- Job: the track for the grooved rollers of a linear carriage, one along each side of an aluminium beam.
- Beam: 510 mm long between two end blocks, which are screwed hard against its end faces.
- Bed: a round channel along the beam's side for a 6 mm rod. Its two lips are rolled down after the rod is laid in, and close to a 5.3 mm opening 1.4 mm outside the rod's axis.
- Rollers: bought, with a groove of 3.1 mm radius, two on each rod.
- Load: 225 N from each roller, across the rod, up or down, besides the force that takes up the play.
- Motion: rollers pass at up to 4 m/s.
- Surroundings: workshop dust; oiled felts wipe the rod.
- Needed: 800 a year.

The rollers touch the rod on a narrow band, and always along the same line, so the surface must be hard and smooth. Hardened and ground shafting comes that way in 6 mm, and only has to be cut to length. Bare aluminium or soft bar would be marked by the rollers.

The 6 mm diameter sits in the rollers' 3.1 mm groove with a little freedom, and it can't pass the 5.3 mm opening between the lips. The lips hold it over its whole length, so it needs no holes or threads, which would be hard to make in this steel.

I cut it to 509 mm. With 0.5 mm free at each end, the end blocks seat on the beam and not on the rods.

The part in FreeCAD (millimetres):

```python
"""Guide rod C."""

import FreeCAD as App
import Part
from FreeCAD import Vector

ROD_D = 6
ROD_SHORT = 0.5
length, end = 602, 46
span = length - 2 * end

result = Part.makeCylinder(ROD_D / 2, span - 2 * ROD_SHORT, Vector(0, 0, 0), Vector(1, 0, 0))
Part.show(result)
```
